Each blade of a two-bladed helicopter rotor is held by a part that turns on a spindle to change the blade's pitch. Distances run outward along the spindle's axis from the part's inner end.

- Two ball bearings, 8 x 16 x 5 mm, sit at 0 to 5 and 20 to 25 mm. A 16 mm thrust bearing, a washer and an M5 screw head follow, up to 36.5 mm. The outer ball bearing's ring passes the blade's pull on to the thrust bearing.
- The blade's root is 12 mm thick. It swings on a 6 mm bolt at 56 mm, square to the axis, and reaches 17 mm from the bolt. The bolt's plain shank is 22 mm long.
- A pitch arm seats 10.5 mm from the axis, at right angles to the bolt, with M3 screws at 9 and 16 mm.
- Pull: 3.1 kN at 1,600 rpm, with vibration.
- 4 a year.

A steady 3.1 kN with vibration on top calls for a strong, light metal, so I take 7075-T6. Everything but the fork lies round one axis: I turn and bore the part, then mill the fork and flats.

Both bearing seats are 15.992 mm. Between them the bore narrows to 12 mm. The shoulder at 20 mm pushes on the outer ring and so on the thrust bearing. It touches only the ring's own face, about 1 mm wide: 3,100 / 47 mm² = 66 MPa, still little for 7075-T6. The same thick stretch gives the pitch arm's M3 threads 4.5 mm of metal.

The outer bore runs through to the end, so the thrust bearing and screw go in from there. The fork is 12 mm wide and starts at 37 mm, 2 mm clear of the swinging root. Outside it I mill flats 23 mm apart, so the bolt's shank bears in both cheeks. Beside the bolt hole each cheek keeps about 66 mm², or 24 MPa. The body grows from 23 to 26 mm diameter towards the fork to give that section.

The model, in build123d:

```python
"""Blade grip."""

from functools import cache
from build123d import *

X, Y, Z = Vector(1, 0, 0), Vector(0, 1, 0), Vector(0, 0, 1)
SIDES = (-1, 1)
CUT = Mode.SUBTRACT
BEARING = {"MR128": (8, 12, 3.5, 9.6), 625: (5, 16, 5, 8.4), 684: (4, 9, 4, 5.6), 685: (5, 11, 5, 6.9), 688: (8, 16, 5, 10.6), 6900: (10, 22, 6, 13.8), 6805: (25, 37, 7, 28.8), 6004: (20, 42, 12, 27)}  # bore, outside, width, inner ring
LEAD = 0.4
SEAT_FIT = 0.008
GRIP_BEARING = 20
GRIP_NECK = 22
GRIP_FORK = 37
BLADE_BOLT = 56
GRIP_END = 66
GRIP_FLAT = 11.5
PITCH_ARM_SCREWS = (9, 16)
BLADE_ROOT = 12
BLADE_BUSH = (6.1, 10, BLADE_ROOT - 0.2)


def facing(spot, way, x=None):
    """The place at spot whose z axis points along way."""
    return Plane(spot, x or (Y if abs(way.X) > 0.5 else X), way).location


def block(xs, ys, zs, r=0, along=None, mode=Mode.ADD):
    """A block between limits (one number: so far to both sides), with all edges, or those along one axis, rounded."""
    spans = [s if isinstance(s, tuple) else (-s, s) for s in (xs, ys, zs)]
    with BuildPart(mode=Mode.PRIVATE) as lump:
        Box(*(abs(b - a) for a, b in spans))
        if r:
            fillet(lump.edges().filter_by(along) if along else lump.edges(), r)
    add(Pos(*((a + b) / 2 for a, b in spans)) * lump.part, mode=mode)


def boss(d, length, way, *spots, mode=Mode.ADD):
    with Locations(*[facing(spot, way) for spot in spots]):
        Cylinder(d / 2, length, align=(Align.CENTER, Align.CENTER, Align.MIN), mode=mode)


def drill(d, depth, way, *spots):
    boss(d, depth, way, *spots, mode=CUT)


def seat(d, depth, way, *spots):
    """A bore with a lead-in."""
    drill(d, depth, way, *spots)
    with Locations(*[facing(spot, way) for spot in spots]):
        Cone(d / 2 + LEAD, d / 2, LEAD, align=(Align.CENTER, Align.CENTER, Align.MIN), mode=CUT)


def bearing_seat(number, way, *spots):
    """A bore of fit N7 for a ball bearing's outer ring."""
    _, outside, width, _ = BEARING[number]
    seat(outside - SEAT_FIT, width, way, *spots)


def outline(corners, r=0, mode=Mode.ADD):
    """A polygon with rounded corners."""
    area = sum(a[0] * b[1] - a[1] * b[0] for a, b in zip(corners, [*corners[1:], corners[0]]))
    face = Face(Wire.make_polygon(corners if area > 0 else corners[::-1]))
    add(face.fillet_2d(r, face.vertices()) if r else face, mode=mode)


def turned(*profile, r=0, mode=Mode.ADD):
    """Revolves corners (diameter, z) about z."""
    with BuildSketch(Plane.XZ, mode=Mode.PRIVATE) as half:
        outline([(d / 2, z) for d, z in profile], r)
    revolve(half.sketch, Axis.Z, mode=mode)


@cache
def make_blade_grip():
    with BuildPart() as grip:
        turned((12, 0), (23, 0), (23, GRIP_NECK), (26, 30), (26, GRIP_END - 3), (22, GRIP_END), (12, GRIP_END))
        bearing_seat(688, Z, (0, 0, 0))
        drill(BEARING[688][1] - SEAT_FIT, GRIP_END, Z, (0, 0, GRIP_BEARING))
        block(15, BLADE_ROOT / 2, (GRIP_FORK, GRIP_END), mode=CUT)
        for s in SIDES:
            block(15, (s * GRIP_FLAT, s * 15), (GRIP_NECK, GRIP_END), mode=CUT)
        block((GRIP_FLAT - 1, 15), 15, (0, GRIP_NECK - 1), mode=CUT)  # seat of the pitch arm
        drill(3, 12, X, *[(0, 0, z) for z in PITCH_ARM_SCREWS])
        drill(BLADE_BUSH[0], 30, Y, (0, -15, BLADE_BOLT))
    return grip.part


result = make_blade_grip()
```
